Half of a robot's left forearm, on the body side of a lengthwise split. It hangs on the elbow drive and holds the wrist drive together with the outer half. Datum: the elbow axis in the split plane; x outward, y backward, z up, arm hanging.

- Elbow output: face at x -26, looking inward, 36 diameter; six M4 on a 24 circle, two 3 mm dowels; screws set from outside. The elbow's ring ends at x -24, and its 79 mm drive body must turn inside the forearm from 0 to 142°.
- Outer half: tapped M3 at (y, z) 38, -56; -23, -70; 36, -118. Round the last two, hollow dowels of 5 mm diameter stand 3 mm out of it.
- Wrist drive: above z -182, axis at y 3, body 57 and nose 44 diameter. Two of its M3 screws fall here, at (x, y) -23.6, 12.8 and -9.8, -20.6. The hand's adapter turns below z -200; its neck, with a lead coiled round it to 55 across, reaches up to z -187.

A 5 kg load sits 316 mm from the elbow; the drive peaks at 21 Nm. Make 100 a year.

The elbow's torque enters on this side only, so the hub is part of this shell: 21 / (6 x 0.012) = 292 N on each screw. The piece is milled from 6061-T6 inside, outside and at the wrist end.

The hub starts at x -25, 1 mm from the elbow's ring. Its screws clamp 7 mm and are reached through a 35 mm bore. Round it the shell is cut away to x -27, with a radius of 41.5 mm, so the 79 mm drive body turns with 2 mm to spare. The cheek outside that is hollowed too, with a rib from the hub toward the wrist.

At z -182 a 4 mm wall takes the wrist drive's nose in half of a 44.1 mm bore. A 57.6 mm recess above it frees the drive's rim from the pocket's corners.

Stepped pockets follow the outside and leave 2 mm at their sides and at least 1.6 mm under their floors. The three tie screws enter here, with heads sunk to x -10, and two have hollow-dowel seats.

CAD program (build123d, mm):

```python
"""Left forearm inner."""

import cmath
import math
from collections import namedtuple
from functools import cache
from build123d import *

LEFT = 1
ARM_LOWER = 137             # yaw seam to elbow
ELBOW_FRONT = 20
FOREARM, WRIST_BACK = 200, 3
CLEAR = {2.5: 2.9, 3: 3.4, 4: 4.5, 5: 5.5, 6: 6.6}
COUNTERBORE = {3: 6.5, 4: 8, 5: 9.5}
SINK = 2.24                 # countersunk head, ISO 10642, in thread diameters
DOWEL = 3
DOWEL_PROUD = 3
PRESS = 0.02
SLIP = 0.03
DOWEL_SEAT = 3.6
SEAT_FIT = 0.01
PILOT_PLAY, PILOT_DEPTH = 0.1, 1
BEARINGS = {"683": (3, 7, 3), "684": (4, 9, 4), "688": (8, 16, 5), "6800": (10, 19, 5), "6804": (20, 32, 7)}
WALL = 2
SMALL_CORNER = 3.2
CORNER = 5.5
DEEP_CORNER = 7.5
Drive = namedtuple("Drive", "name body rim length cover bore circle screw nose wall roller gear out_circle out_screw "
                            "teeth module face stator ears rotor_bearing sun_bearing socket phases rated peak rpm")
Phases = namedtuple("Phases", "name width thick length pin pitch amps")
SMALL_SOCKET = Phases("Small phase socket", 11, 3.8, 10, 2, 3.3, 30)
DRIVE_C = Drive("C", 79, 79, 40, 8, 67, 73, 3, 51, 5.5, (32, 44, 6), 44, 24, 4, (12, 48, 108), 0.35, 8, (47, 60, 9.5, 2), (58.5, 3, 7), "688", "683", 32, SMALL_SOCKET, 6, 21, 310)
DRIVE_D = Drive("D", 57, 57, 45, 8, 45, 51, 3, 44, 9, (30, 41, 5), 41, 22, 3, (12, 48, 108), 0.3, 7, (20, 38, 11, 1.5), (48.5, 2.5, 5), "688", "683", 15, SMALL_SOCKET, 5, 14, 315)
OUTPUT = 6
SHOULDER_STEP = 4                        # a shoulder is so much wider than the bearing ring's seat
MOUNT_WALL = 4                           # of the link that a drive is screwed to
SEAT_PLAY, SEAT_HEIGHT = 0.6, 8          # the recess round a drive that stands across a half shell
RIM_ANGLES = [22.5 + 45 * k for k in range(8)]
REAR_ANGLES = (67.5, 157.5, -157.5, -67.5)
OUT_ANGLES = range(30, 390, 60)
DOWEL_ANGLES = (60, -60)
ARM_SECTION = (44, 26, 22, 48)
Lower = namedtuple("Lower", "section yaw drive axis face top taper profile chin web blend ear pin root ties steps mouth slot")
ELBOW = Lower(ARM_SECTION, DRIVE_C, DRIVE_C, (-ELBOW_FRONT, -ARM_LOWER), -20, 5, ((44, -72), (30, -93)),
              ((-48, 0), (48, 0), (48, -72), (28, -93), (-14, -93), (-48, -49)), ((15.5, -85), (26.5, -85), (26.5, -118, 5.4), (15.5, -118, 5.4)),
              ((-10, -85), (26.5, -85), (26.5, -113), (17, -137), (-20, -137)), CORNER, (21, -103), (21, -112.5), ((-50, -90), (50, -90), (50, -100), (-50, -100)),
              ((-35, -30), (35, -30)), (20, 22.5, 25, 27, 29, 31, 33, 35, 37.5, 40, 42), (-15, 14, -110, -75), (24, 35))
HUB_GRIP = 7
PLATE = 4
FORE_HALF, FORE_INSIDE, FORE_BEVEL = 41, 27, 7
FORE_FRONT, FORE_REAR, FORE_CHEEK_R = -30, 46, 40
FORE_ROWS = ((45, 100, -46, 49, 10), (-20, 86, -44, 48, 14), (-75, 79, -35, 45.5, 19), (-150, 71, -32, 41, 24), (-196, 67, -31, 37, 26), (-200, 62, -28.5, 34.5, 26))
FORE_BULGE, FORE_FACET = (2.5, 5), ((FORE_HALF, -45), (33.5, -196))      # the outer side is fuller and rounder by so much, and cut flat along this line (x, z)
WRIST_FACE = -182
FORE_STEPS = (9, 13, 17, 20, 22.5, 24.5, 27, 28.5, 30, 31.5, 33, 34.5, 36, 37.5, 39)      # depths of the pockets
FORE_TIES = ((38, -56), (-23, -70), (36, -118))
WRIST_WAY = (24.8, 20, 27.8, -191, -172)      # the pocket by which the hand's lead passes the wrist drive, 5.4 wide at the least: depth from the seam, y and z
BELOW = (Align.CENTER, Align.CENTER, Align.MAX)
CUT, KEEP = Mode.SUBTRACT, Mode.INTERSECT
VIEWS = {"x": (Plane.YZ, (1, 0, 0)), "y": (Plane.XZ, (0, 1, 0)), "z": (Plane.XY, (0, 0, 1))}


def polar(r, angle, centre=(0, 0)):
    return centre[0] + r * math.cos(math.radians(angle)), centre[1] + r * math.sin(math.radians(angle))


def circle_of(d, angles):
    return [polar(d / 2, a) for a in angles]


def outline(*corners):
    """A polygon; a third number rounds that corner."""
    area = sum(a[0] * b[1] - b[0] * a[1] for a, b in zip(corners, corners[1:] + corners[:1]))
    with BuildSketch() as sketch:
        Polygon(*[c[:2] for c in (corners if area > 0 else corners[::-1])], align=None)
        for u, v, *radius in corners:
            if radius:
                fillet(sketch.vertices().sort_by_distance((u, v, 0))[0], radius[0])
    return sketch.sketch


def disc(d, at=(0, 0)):
    with BuildSketch() as sketch, Locations(at):
        Circle(d / 2)
    return sketch.sketch


def pad(u0, u1, v0, v1, radius=0):
    return outline(*[(u, v, radius) if radius else (u, v) for u, v in ((u0, v0), (u1, v0), (u1, v1), (u0, v1))])


def bar(a, b, width):
    with BuildSketch() as sketch:
        SlotArc(Edge.make_line(a, b), width)
    return sketch.sketch


def track(a, m, b):
    """The line or arc through three points (complex numbers), as t -> (point, normal to its left), and q -> distance."""
    sweep = 2 * cmath.phase((b - m) / (m - a))
    if abs(sweep) < 2e-3:
        return lambda t: (a + (b - a) * t, 1j * (b - a) / abs(b - a)), lambda q: abs(a + (b - a) * min(max(((q - a) / (b - a)).real, 0), 1) - q)
    centre = (a * cmath.exp(1j * sweep) - b) / (cmath.exp(1j * sweep) - 1)
    spoke = a - centre
    return (lambda t: (centre + spoke * cmath.exp(1j * sweep * t), -math.copysign(1, sweep) * spoke / abs(spoke) * cmath.exp(1j * sweep * t)),
            lambda q: abs(abs(q - centre) - abs(spoke)) if 0 <= cmath.phase((q - centre) / spoke) / sweep <= 1 else min(abs(q - a), abs(q - b)))


def tracks(wire, counter_clockwise):
    """A closed wire as lines and arcs in running order, with a fan of normals at each corner that turns right."""
    loose = []
    for edge in wire.edges():
        count = 1 if edge.geom_type == GeomType.LINE else math.ceil(edge.length / (2 * edge.radius if edge.geom_type == GeomType.CIRCLE else 30))
        points = [complex(p.X, p.Y) for p in edge.positions([k / (2 * count) for k in range(2 * count + 1)])]
        loose += [points[k:k + 3] for k in range(0, 2 * count, 2) if edge.length > 1e-3]
    chain = [loose.pop()]
    while loose:
        k, way = min(((k, way) for k in range(len(loose)) for way in (1, -1)), key=lambda kw: abs(loose[kw[0]][::kw[1]][0] - chain[-1][2]))
        chain.append(loose.pop(k)[::way])
    if (sum((a.conjugate() * m + m.conjugate() * b).imag for a, m, b in chain) > 0) != counter_clockwise:
        chain = [three[::-1] for three in chain[::-1]]
    chain, out = [track(*three) for three in chain], []
    for (spot, gap), (following, _) in zip(chain, chain[1:] + chain[:1]):
        (corner, normal), turn = spot(1), cmath.phase(following(0)[1] / spot(1)[1])
        out.append((spot, gap))
        if turn < -1e-4:
            out.append((lambda t, p=corner, n=normal, a=turn: (p, n * cmath.exp(1j * a * t)), None))
    return out


def eased(shape, radius, pocket=True, wall=0):
    """What a cutter of that radius clears of a pocket, leaving a wall; or what it leaves of an outline."""
    edges = [t for face in shape.faces() for k, wire in enumerate([face.outer_wire(), *face.inner_wires()]) for t in tracks(wire, pocket == (k == 0))]
    reach, runs = radius + wall, []

    def at(spot, t, off):
        point, normal = spot(t)
        return point + normal * off

    def free(spot, t):
        centre = at(spot, t, reach)
        return all(gap(centre) > reach - 1e-10 for _, gap in edges if gap)

    for spot, _ in edges:       # the stretches that the cutter can touch
        count = 4 + int(abs(at(spot, 0, reach) - at(spot, 1, reach)))
        marks, was = [], False
        for k in range(count + 1):
            if free(spot, k / count) != was:
                lo, hi = max(k - 1, 0) / count, k / count
                for _ in range(40 * bool(k)):
                    lo, hi = ((lo + hi) / 2, hi) if free(spot, (lo + hi) / 2) == was else (lo, (lo + hi) / 2)
                marks, was = marks + [hi], not was
        marks += [1] * was
        runs += [(spot, t0, t1) for t0, t1 in zip(marks[::2], marks[1::2]) if abs(at(spot, t0, reach) - at(spot, t1, reach)) > 0.05]
    loops = []
    while runs:                 # joined by arcs of the cutter's own radius
        loop = [runs.pop()]
        while (near := min(runs + loop[:1], key=lambda run: abs(at(run[0], run[1], reach) - at(loop[-1][0], loop[-1][2], reach)))) is not loop[0]:
            loop.append(runs.pop(runs.index(near)))
        bows = []
        for (spot, t0, t1), (following, u0, _) in zip(loop, loop[1:] + loop[:1]):
            end, centre = at(spot, t1, wall), at(spot, t1, reach)
            turn = cmath.phase(following(u0)[1] / spot(t1)[1])
            bows += [(at(spot, (t0 + t1) / 2, wall), end), (centre + (end - centre) * cmath.exp(0.5j * (turn + 2 * math.pi * (turn < -1))), at(following, u0, wall))]
        bows = [bow for bow, before in zip(bows, bows[-1:] + bows) if abs(bow[1] - before[1]) > 0.03]
        threes = [(before[1], *bow) for bow, before in zip(bows, bows[-1:] + bows)]
        wire = Wire([Edge.make_three_point_arc(*[(p.real, p.imag) for p in (a, m, b)]) if abs(((m - a) / (b - a)).imag * abs(b - a)) > 1e-4 else
                     Edge.make_line((a.real, a.imag), (b.real, b.imag)) for a, m, b in threes])
        loops.append(((sum((a.conjugate() * m + m.conjugate() * b).imag for a, m, b in threes) > 0) == pocket, wire))
    islands = [wire for outer, wire in loops if not outer]
    faces = [Face(wire, [w for w in islands if Face(wire).is_inside(w.position_at(0))]) for outer, wire in loops if outer]
    return Sketch([face if face.normal_at().Z > 0 else -face for face in faces])


def cut_at(body, axis, at):
    """A body's section, as a sketch in that view."""
    plane, way = VIEWS[axis]
    faces = body.intersect(laid(axis, pad(-500, 500, -500, 500), at))
    faces = [plane.to_local_coords(Pos(Vector(way) * -at) * face) for face in (faces.faces() if faces else [])]
    return Sketch([face if face.normal_at().Z > 0 else -face for face in faces])


def terraces(body, axis, depths, within, keep=(), corner=CORNER, mouth=None, wall=WALL):
    """A stepped pocket that follows the body's outside at the wall's thickness. within and keep bound it, and it stays the wall's thickness off them as well."""
    way = math.copysign(1, depths[-1] - depths[0])
    for start, end in zip(depths, depths[1:]):
        room = cut_at(body, axis, end + way * (wall - 0.5)) & within
        for island in keep:
            room -= island
        room = eased(room, DEEP_CORNER if abs(end - (depths[0] if mouth is None else mouth)) > 47 else corner, wall=wall)
        if room.faces():
            slab(axis, room, start, end, CUT)


def laid(axis, shape, at):
    """A sketch in the side (x), front (y) or top (z) view, moved along that axis."""
    plane, way = VIEWS[axis]
    return Pos(Vector(way) * at) * (plane * shape)


def slab(axis, shape, start, end, mode=Mode.ADD):
    extrude(laid(axis, shape, start), amount=abs(end - start), dir=Vector(VIEWS[axis][1]) * math.copysign(1, end - start), mode=mode)


def ruled(axis, sections, mode=Mode.ADD):
    loft([laid(axis, shape, at) for at, shape in sections], ruled=True, mode=mode)


def seat(axis, at, spot=(0, 0), out=1, across=None):
    """A frame on a face that looks along +axis or -axis."""
    plane, way = VIEWS[axis]
    return Plane(plane.from_local_coords(spot) + Vector(way) * at, across or plane.x_dir, Vector(way) * out)


def seats(axis, at, spots, out=1):
    return [seat(axis, at, spot, out) for spot in spots]


def round_seats(plane, d, angles, lift=0):
    return [plane.offset(lift).shift_origin(plane.from_local_coords((*spot, lift))) for spot in circle_of(d, angles)]


def flipped(plane, lift=0):
    return Plane(plane.origin + plane.z_dir * lift, plane.x_dir, -plane.z_dir)


def holes(planes, d, depth):
    with Locations(*planes):
        Cylinder(d / 2, depth, align=BELOW, mode=CUT)


def bosses(planes, d, depth):
    with Locations(*planes):
        Cylinder(d / 2, depth, align=BELOW)


def screw_holes(planes, m, depth, head_room=0):
    """Clearance holes under the planes, counterbored above them."""
    holes(planes, CLEAR[m], depth)
    if head_room:
        holes([flipped(p) for p in planes], COUNTERBORE[m], head_room)


def sunk_holes(planes, m, depth):
    holes(planes, CLEAR[m], depth)
    with Locations(*planes):
        Cone(CLEAR[m] / 2, SINK * m / 2, (SINK * m - CLEAR[m]) / 2, align=BELOW, mode=CUT)


def socket(plane, d, depth):
    """A bore with a lead-in."""
    holes([plane], d, depth)
    with Locations(plane):
        Cone(d / 2, d / 2 + 0.3, 0.3, align=BELOW, mode=CUT)


def dowel_seats(planes, m, tight):
    """Reamed counterbores for the hollow dowels across a seam: tight in the tapped half."""
    holes(planes, m + 2 + (-PRESS if tight else SLIP), DOWEL_SEAT)


def drive_mount(plane, drive, sunk=True, angles=RIM_ANGLES):
    """The pilot bore and screw holes in the wall that lies on a drive's mounting face."""
    holes([flipped(plane)], drive.nose + PILOT_PLAY, MOUNT_WALL)
    (sunk_holes if sunk else screw_holes)(round_seats(plane, drive.circle, angles, MOUNT_WALL), drive.screw, MOUNT_WALL)


def output_mount(plane, drive, grip, head_room=0):
    """The pilot recess, dowel holes and screw holes in a piece that lies on a drive's output."""
    face = plane.offset(OUTPUT)
    holes([face], flange_d(drive) + PILOT_PLAY, PILOT_DEPTH)
    holes([flipped(p) for p in round_seats(face, drive.out_circle, DOWEL_ANGLES)], DOWEL + SLIP, DOWEL_PROUD + 0.6)
    screw_holes(round_seats(face, drive.out_circle, OUT_ANGLES, grip), drive.out_screw, grip, head_room)


def handed(piece, side):
    if side == LEFT:
        return piece
    with BuildPart() as other:
        add(mirror(piece, Plane.YZ, mode=Mode.PRIVATE))
    return other.part


def flange_d(drive):
    return drive.roller[0] + SHOULDER_STEP


def support_seat(plane):
    """The seat of the 6804 bearing opposite a drive's output, with a relief for its inner ring."""
    bore, d, width = BEARINGS["6804"]
    socket(plane, d - SEAT_FIT, width)
    holes([plane], d - SHOULDER_STEP, width + 1)


def tie_lobes(ties, wall_at, size=3.5):
    """Cores of the bosses for the screws that tie two half shells, run into the nearest wall."""
    return [bar(spot, (math.copysign(wall_at, spot[0]), spot[1]), 2 * size) for spot in ties]


def hinge_drive(link, centre=None):
    return seat("x", link.face, centre or link.axis, -1, (0, 0, 1))


def plate_x(link):
    return link.face + link.drive.length


def hub_core(link, way):
    return flange_d(link.drive) + 1 if way < 0 else BEARINGS["6804"][1] + 2


def hinge_hub(link, way, inside, outside):
    """A forked link's cheek: screwed to the drive's output on the inner side, on a bearing on the outer."""
    if way < 0:
        plane = hinge_drive(link, (0, 0))
        bosses([flipped(plane, OUTPUT - PILOT_DEPTH)], hub_core(link, way) + 2 * WALL, inside + plane.origin.X - OUTPUT + PILOT_DEPTH)
        output_mount(plane, link.drive, HUB_GRIP)
        socket(seat("x", -outside, out=-1), cap_d(link), outside + plane.origin.X - OUTPUT - HUB_GRIP)
    else:
        face = seat("x", plate_x(link) + PLATE + 1, out=-1)
        bosses([face], hub_core(link, way) + 2 * WALL, inside - face.origin.X)
        support_seat(face)


def cap_d(link):
    return link.drive.out_circle + 2 * link.drive.out_screw + 3


WRIST_DRIVE = seat("z", WRIST_FACE, (0, WRIST_BACK), -1, (0, 1, 0))
FORE_TIE_SEAT = 10


@cache
def forearm_body():
    def section(width, front, rear, r):
        return outline((-width / 2, front, r), (width / 2 + fuller, front, r + rounder), (width / 2 + fuller, rear, r + rounder), (-width / 2, rear, r))

    (fuller, rounder), ((x0, z0), (x1, z1)) = FORE_BULGE, FORE_FACET
    side_view = eased(disc(2 * FORE_CHEEK_R) + outline((FORE_FRONT, 0), (FORE_FRONT, -FOREARM - 20), (FORE_REAR, -FOREARM - 20), (FORE_REAR, FORE_CHEEK_R, 32), (0, FORE_CHEEK_R)), 25, pocket=False)
    with BuildPart() as body:
        slab("x", side_view, -FORE_HALF, FORE_HALF)
        chamfer([e for e in body.edges() if abs(abs(e.center().X) - FORE_HALF) < 0.01 and e.center().Z > -FOREARM - 19], FORE_BEVEL)
        ruled("z", [(z, section(*row)) for z, *row in FORE_ROWS], KEEP)
        split(bisect_by=Plane((x0, 0, z0), z_dir=(z0 - z1, 0, x1 - x0)), keep=Keep.BOTTOM)
    return body.part


@cache
def forearm_shell(way):
    body, within, lobes = forearm_body(), pad(-60, 60, WRIST_FACE - WALL, 60), tie_lobes(FORE_TIES, 60, 2.8)
    window = eased(disc(DRIVE_C.rim + 4) + outline((-60, -46), (0, -46), (0, 0), (60, 8), (60, 60), (-60, 60)), CORNER)
    inside = FORE_STEPS.index(FORE_INSIDE)
    with BuildPart() as shell:
        add(body)
        split(bisect_by=seat("x", 0, out=way), keep=Keep.TOP)
        slab("x", window, 0, way * FORE_INSIDE, CUT)
        terraces(body, "x", [way * x for x in (0, *FORE_STEPS[:inside + 1])], within, lobes)
        terraces(body, "x", [way * x for x in FORE_STEPS[inside:]], within, [*lobes, disc(hub_core(ELBOW, way)), bar((0, 0), (5, -120), 0.5)])
        hinge_hub(ELBOW, way, FORE_INSIDE, FORE_HALF)
        holes([WRIST_DRIVE], DRIVE_D.rim + SEAT_PLAY, SEAT_HEIGHT)
        slab("z", pad(-29.5, 29.5, WRIST_BACK - 29.5, WRIST_BACK + 29.5, 23), WRIST_FACE - MOUNT_WALL, -FOREARM, CUT)
        drive_mount(WRIST_DRIVE, DRIVE_D, False, REAR_ANGLES)
        dowel_seats(seats("x", 0, FORE_TIES[1:], -way), 3, way > 0)
        if way < 0:
            screw_holes(seats("x", -FORE_TIE_SEAT, FORE_TIES, -1), 3, FORE_TIE_SEAT, 30)
        else:
            holes(seats("x", 0, FORE_TIES, -1), 3, 12)
            slab("x", pad(*WRIST_WAY[1:], SMALL_CORNER), 0, WRIST_WAY[0], CUT)
    return shell.part


side = LEFT

result = handed(forearm_shell(-1), side)
```
